Each jaw of a gripper swings on a 40 mm square aluminium shaft, and this part is the round bearing end of that shaft. Distances count outward from the shaft's end face, which has a 20 mm reamed hole 52 mm deep. The flanged bronze bush in the frame has a 20 mm bore and runs from 11 to 32.5 mm; the frame's outer face lies at 37.5 mm. There, a washer with an M10 screw keeps the frame from spreading. The bush presses on the part with up to 3.2 kN at each carton, in dust and without grease. Four go into a gripper, which makes 1,200 a year.

Turning the journals directly on the aluminium shaft would save a joint. But 3.2 kN at 22 mm makes 70 N m, which is 89 MPa in a 20 mm section at every carton, and soft aluminium would wear in the dry bush. A separate piece of tempered 42CrMo4 takes both easily.

Its root is 50 mm long and 0.05 mm oversize for a press fit. At that length the load presses the aluminium hole with only about 21 MPa at its edge.

A collar 30 mm across and 10.5 mm long stops against the shaft's end when the root is pressed in. It also faces the bush's flange with half a millimetre of play. The journal is 0.02 mm under 20 mm and ends at 38 mm, half a millimetre proud of the frame, so the washer clamps on steel and the jaw still swings freely. An M10 thread, 20 mm deep, holds the screw.

The model, in CadQuery:

```python
"""Flap journal."""

import cadquery as cq

SEAT = 0.025
SLIP = 0.02
PITCH = {3: 0.5, 4: 0.7, 5: 0.8, 6: 1, 8: 1.25, 10: 1.5, 12: 1.75, 16: 2, 20: 2.5, 24: 3}
BAR_X = 335
BAR_WIDE = 25
FLAP_SHAFT_LONG = 620
JOURNAL = 20
JOURNAL_DEEP = 50


def pilot(d, depth):
    """Diameter and depth of the drill that goes before a tap."""
    return round(d - PITCH[d] + 0.01, 1), depth + 3 * PITCH[d]


def tapped(d, depth, z):
    drill, deep = pilot(d, depth)
    return (
        cq.Workplane("XZ", origin=(0, 0, z))
        .polyline([
            (0, 0),
            (d / 2, 0),
            (d / 2, -depth),
            (drill / 2, -depth),
            (drill / 2, -deep),
            (0, -deep - 0.3 * drill),
        ])
        .close()
        .revolve(360, (0, 0), (0, 1))
    )


SPINE_HALF = BAR_X - BAR_WIDE / 2
JOURNAL_END = BAR_X + BAR_WIDE / 2 + 0.5 - FLAP_SHAFT_LONG / 2
COLLAR_END = SPINE_HALF - 2 - FLAP_SHAFT_LONG / 2

seat = cq.Workplane("XY").circle(JOURNAL / 2 + SEAT).extrude(-JOURNAL_DEEP).faces("<Z").edges().chamfer(1)
collar = cq.Workplane("XY").circle(30 / 2).extrude(COLLAR_END).faces("<Z or >Z").edges().chamfer(1)
journal = (
    cq.Workplane("XY", origin=(0, 0, COLLAR_END))
    .circle((JOURNAL - SLIP) / 2)
    .extrude(JOURNAL_END - COLLAR_END)
    .faces(">Z")
    .edges()
    .chamfer(1)
)

result = seat.union(collar).union(journal).cut(tapped(10, 20, JOURNAL_END))
```
